Please design the last wheel and output shaft of a steering servo. Heights run from the wheel's underside, z 0, on its axis.

It is driven 3:1 by a ten-tooth steel pinion: module 0.35, 20°, shifted +0.4, centre distance 7.02, teeth up to z 2.4. It turns in two oiled bronze bushes. One has an outside of Ø5.98 and stands inside the wheel from z −0.1 to 1.9. The other has a Ø5.0 bore, chamfered 0.3 at its lower end, and a Ø8 outside, z 4.0 to 6.0. They also limit end float.

The truck's arm fits a 25-tooth, 5 mm spline from z 7.4 to 10.7, with an M2.5 screw. A nylon sensor key, 2.96 × 2.26 × 2.6, presses in from below; its back ends at z 5.1.

Fixed stops stand at radius 4.05 to 5.75, from z 2.6 to 4.3, with faces 112° either side of centre, which points straight away from the pinion, in a track of radius 5.3. Commanded travel is ±90°, and the stops end it at ±100°.

Load: 0.235 N·m with 16 N across the tip. 200,000 a year, greased.

At 5.25 pitch radius, 0.235 N·m is 45 N on a tooth. Over a 2.4 face and module 0.35, with a form factor near 0.25, that gives about 210 MPa at the root, so the gear is 42CrMo4, hardened to 38 HRC.

Wheel, lug, spline and socket would take many cuts from bar. Metal injection moulding forms them together; only the thread and journals are machined.

- The wheel has 30 teeth, shifted −0.4 to suit the pinion.
- The Ø4.98 shaft is ground first, and a collet then holds it while the Ø6.0 bore is ground, so they share an axis. Each has 0.02 of play.
- A Ø7.6 shoulder ends 0.1 under the upper bush and takes thrust.
- The lug is 24° wide, so it meets the stops at 100°. It spans radius 4.1 to 5.2 and passes outside the Ø8 bush.
- A 2.9 × 2.2 socket grips the key by 0.06. The screw's hole ends 1.0 above it.

The part in build123d (millimetres):

```python
"""Output gear. stock: what is left on both journals for grinding."""

import math
from typing import NamedTuple
from build123d import *

WALL = 0.9
LEAD_IN = 0.3
BORE_LEAD_IN = 0.2
BOSS_TOP = 31.1
RING_H = 0.2


class Stage(NamedTuple):
    module: float
    pinion: int
    wheel: int
    z: float  # underside of the wheel
    face: float  # width of the wheel
    addendum: float  # of the pinion in modules, topped for a tip land
    thinning: float  # of the wheel's teeth in modules

    @property
    def ratio(self):
        return self.wheel / self.pinion

    @property
    def centres(self):
        return self.module * (self.pinion + self.wheel) / 2 + CENTRE_PLAY

    @property
    def top(self):
        return self.z + self.face

    @property
    def wheel_r(self):
        return self.module * (self.wheel / 2 + ADDENDUM - SHIFT)


PRESSURE_ANGLE = 20.0
SHIFT = 0.4
ADDENDUM = 1.0
DEDENDUM = 1.25
CENTRE_PLAY, END_PLAY, GEAR_ROOM = 0.02, 0.1, 0.2  # END_PLAY at each thrust face
STAGE_4 = Stage(0.35, 10, 30, 24.4, 2.4, 0.95, 0.03)  # the ten-tooth pinion to this wheel
TOWER_TOP = STAGE_4.z - END_PLAY
SPLINE_TEETH, SPLINE_D, SPLINE_ROOT_D, SPLINE_Z, TIP_Z, TIP_CHAMFER = 25, 5.0, 4.5, 31.8, 35.1, 0.4
HORN_THREAD_D, HORN_MOUTH_D = 2.5, 2.8
HORN_CORE_D, HORN_THREAD_L, HORN_HOLE_L = 2.05, 4.0, 4.6
JOURNAL_D, LOWER_JOURNAL_D, JOURNAL_PLAY, THRUST_D = SPLINE_D, 6.0, 0.02, 7.6
BUSH_H = 2.0
LUG_ANGLE = 24.0
LUG_IN_R = 4.1
LUG_OUT_R = 5.2
SOCKET_L, SOCKET_W, SOCKET_R = 2.9, 2.2, 0.2  # for the key to the potentiometer
KEY_H = 2.6
KEY_ROOM = 0.5  # its tips end inside the socket, which leaves room for the gate's vestige
JOURNAL_H = TOWER_TOP + BUSH_H + END_PLAY - STAGE_4.z
KEY_TOP = STAGE_4.z + JOURNAL_H + KEY_ROOM + KEY_H
BUSH_Z = BOSS_TOP + RING_H - WALL - BUSH_H
TRACK_TOP = BUSH_Z + LEAD_IN
LUG_TOP = TRACK_TOP - GEAR_ROOM
BOTTOM = (Align.CENTER, Align.CENTER, Align.MIN)


def level(z):
    return Plane.XY.offset(z)


def polar(r, degrees):
    return r * math.cos(math.radians(degrees)), r * math.sin(math.radians(degrees))


def sector(inner, outer, start, end):
    with BuildSketch() as outline:
        with BuildLine():
            near = CenterArc((0, 0), inner, start, end - start)
            far = CenterArc((0, 0), outer, start, end - start)
            Line(near @ 0, far @ 0)
            Line(near @ 1, far @ 1)
        make_face()
    return outline.sketch


def involute_teeth(module, teeth, shift, addendum, thinning, aim):
    """A spur gear's outline, with a tooth pointing at aim."""
    alpha, step = math.radians(PRESSURE_ANGLE), 360 / teeth
    pitch_r = module * teeth / 2
    base_r, tip_r, root_r = pitch_r * math.cos(alpha), pitch_r + module * (addendum + shift), pitch_r - module * (DEDENDUM - shift)
    foot_r = root_r + 0.15 * module
    start_r = max(base_r, foot_r)

    def half(r):
        roll = math.acos(min(base_r / r, 1))
        return math.degrees((math.pi / 2 + 2 * shift * math.tan(alpha) - thinning) / teeth + math.tan(alpha) - alpha - math.tan(roll) + roll)

    flank = (start_r, start_r + 0.45 * (tip_r - start_r), tip_r)
    with BuildSketch() as outline:
        with BuildLine():
            for middle in (aim + k * step for k in range(teeth)):
                for side in (-1, 1):
                    ThreePointArc([polar(r, middle + side * half(r)) for r in flank])
                    if start_r > foot_r:
                        Line(polar(foot_r, middle + side * half(start_r)), polar(start_r, middle + side * half(start_r)))
                CenterArc((0, 0), tip_r, middle - half(tip_r), 2 * half(tip_r))
                ThreePointArc(polar(foot_r, middle + half(start_r)), polar(root_r, middle + step / 2), polar(foot_r, middle + step - half(start_r)))
        make_face()
    return outline.sketch


def wheel_outline(stage, toward):
    return involute_teeth(stage.module, stage.wheel, -SHIFT, ADDENDUM, stage.thinning, toward + 180 / stage.wheel)


def bore_lead_in(x, y, z, diameter, size, way):
    """The cone that chamfers a bore's mouth at z; the bore runs on from there up (way 1) or down (-1)."""
    return Solid.make_cone(diameter / 2 + size, diameter / 2, size, Plane((x, y, z), z_dir=(0, 0, way)))


stock = 0.0

height, step = TIP_Z - STAGE_4.z, 360 / SPLINE_TEETH
shaft_r, groove_r = (JOURNAL_D - JOURNAL_PLAY) / 2 + stock, SPLINE_D / 2 + END_PLAY
with BuildPart() as gear:
    # splined shaft with a chamfered tip
    with BuildSketch(Plane.XZ):
        Polygon((0, 0), (shaft_r, 0), (shaft_r, height - TIP_CHAMFER + stock), (shaft_r - TIP_CHAMFER + stock, height), (0, height), align=None)
    revolve(axis=Axis.Z)
    with BuildSketch(level(SPLINE_Z - STAGE_4.z)):
        with PolarLocations(0, SPLINE_TEETH, start_angle=step / 2):
            Polygon(polar(SPLINE_ROOT_D / 2, -step / 10), polar(groove_r, -step * 0.46), polar(groove_r, step * 0.46), polar(SPLINE_ROOT_D / 2, step / 10), align=None)
    extrude(amount=TIP_Z - SPLINE_Z, mode=Mode.SUBTRACT)
    with Locations((0, 0, height)):
        Hole(HORN_THREAD_D / 2, HORN_THREAD_L)
        Hole(HORN_CORE_D / 2, HORN_HOLE_L)
    add(bore_lead_in(0, 0, height, HORN_THREAD_D, (HORN_MOUTH_D - HORN_THREAD_D) / 2, -1), mode=Mode.SUBTRACT)
    # wheel, thrust shoulder and stop lug
    with BuildSketch():
        add(wheel_outline(STAGE_4, 180))
    extrude(amount=STAGE_4.face)
    Cylinder(THRUST_D / 2, BUSH_Z - END_PLAY - STAGE_4.z, align=BOTTOM)
    Cylinder((JOURNAL_D + END_PLAY) / 2, LUG_TOP - STAGE_4.z, align=BOTTOM)  # the grinding ends here, clear of the lug
    with BuildSketch():
        add(sector(LUG_IN_R, LUG_OUT_R, -LUG_ANGLE / 2, LUG_ANGLE / 2))
    extrude(amount=LUG_TOP - STAGE_4.z)
    with BuildSketch():
        add(sector(JOURNAL_D / 2, LUG_IN_R, -LUG_ANGLE / 2, LUG_ANGLE / 2))
    extrude(amount=BUSH_Z - 2 * GEAR_ROOM - STAGE_4.z)
    # bore for the lower bush and the socket for the key
    Cylinder(LOWER_JOURNAL_D / 2 - stock, JOURNAL_H, align=BOTTOM, mode=Mode.SUBTRACT)
    add(bore_lead_in(0, 0, 0, LOWER_JOURNAL_D - 2 * stock, BORE_LEAD_IN + stock, 1), mode=Mode.SUBTRACT)
    with BuildSketch(level(JOURNAL_H)):
        RectangleRounded(SOCKET_L, SOCKET_W, SOCKET_R)
    extrude(amount=KEY_TOP - STAGE_4.z - JOURNAL_H, mode=Mode.SUBTRACT)
    chamfer(gear.faces().filter_by(Plane.XY).sort_by(Axis.Z)[1].inner_wires()[0].edges(), LEAD_IN)

result = gear.part
```
